Grout drips on the rails of an overhead concrete machine and would jam the small rollers that steer it along the rail's sides. Something has to clear the rail just ahead of them.

- Rail: bright flat steel, 50 mm wide and 30 mm high. Datum: middle of its top face.
- The rollers touch the rail's sides down to 14 mm below the datum. They let the machine drift 1 mm to either side.
- Mounting: the vertical front face of a steel bracket, 124 mm wide, from 5 to 25 mm above the datum. It has two M6 threads 30 mm apart, 15 mm above the datum.
- Travel is 30 m/min, in wet cement and grit. The rail must not be scored.
- 48 a year, replaced as they wear.

A steel scraper could score the rail if it were knocked out of line, so this is acetal, which also takes no harm from water. At 48 a year it is milled from 5 mm sheet without a tool of its own.

The plate is 84 x 42 mm and straddles the rail with a notch 53 mm wide. That leaves 1.5 mm on each side, more than the machine's 1 mm drift, so it clears lumps without rubbing all day. The gap over the top is also 1.5 mm. The notch's two inner corners have a radius of 2 mm, from a 4 mm cutter: milling can't leave them sharp, and a horn that hits a lump would crack from a sharp one. The radius still clears the rail's edge by 0.4 mm when the machine has drifted its 1 mm.

The two horns reach 17 mm down the rail's sides, 3 mm below the band that the rollers use. Each is 15.5 mm wide, to stand up to hard lumps. Two 6.6 mm holes take the M6 screws. The top edge is level with the bracket's top.

The part in CadQuery (millimetres):

```python
"""Rail scraper. Wipes grout off the rail ahead of the side rollers.

The origin lies on the bracket's front face, midway between the two screws and 15 mm above the top of the rail; y points up and z away from the bracket."""

import cadquery as cq

CLEAR = {4: 4.5, 5: 5.5, 6: 6.6, 8: 9, 10: 11, 12: 13.5, 14: 15.5, 16: 17.5, 20: 22}
RAIL_W, RAIL_H = 50, 30  # bright flat, h11; its butt welds are ground flush
SIDE_PLAY = 1
SIDE_BRACKET_T = 20
SCRAPER_W, SCRAPER_H, SCRAPER_T = 84, 42, 5
SCRAPER_HOLES, RAIL_CLEAR = 30, 5
NOTCH_CORNER = 2  # from a 4 mm cutter; a horn would crack from a sharp corner
ON_BASE = (True, True, False)


top = SIDE_BRACKET_T / 2
notch = (
    cq.Workplane("XY", origin=(0, -top - RAIL_CLEAR - RAIL_H / 2, 0))
    .box(RAIL_W + 3 * SIDE_PLAY, RAIL_H + 3 * SIDE_PLAY, SCRAPER_T, centered=ON_BASE)
    .edges("|Z")
    .fillet(NOTCH_CORNER)
)
holes = (
    cq.Workplane("XY")
    .pushPoints([(-SCRAPER_HOLES / 2, 0), (SCRAPER_HOLES / 2, 0)])
    .circle(CLEAR[6] / 2)
    .extrude(SCRAPER_T)
)
result = (
    cq.Workplane("XY", origin=(0, top - SCRAPER_H / 2, 0))
    .box(SCRAPER_W, SCRAPER_H, SCRAPER_T, centered=ON_BASE)
    .edges("|Z")
    .fillet(4)
    .cut(notch)
    .cut(holes)
)
```
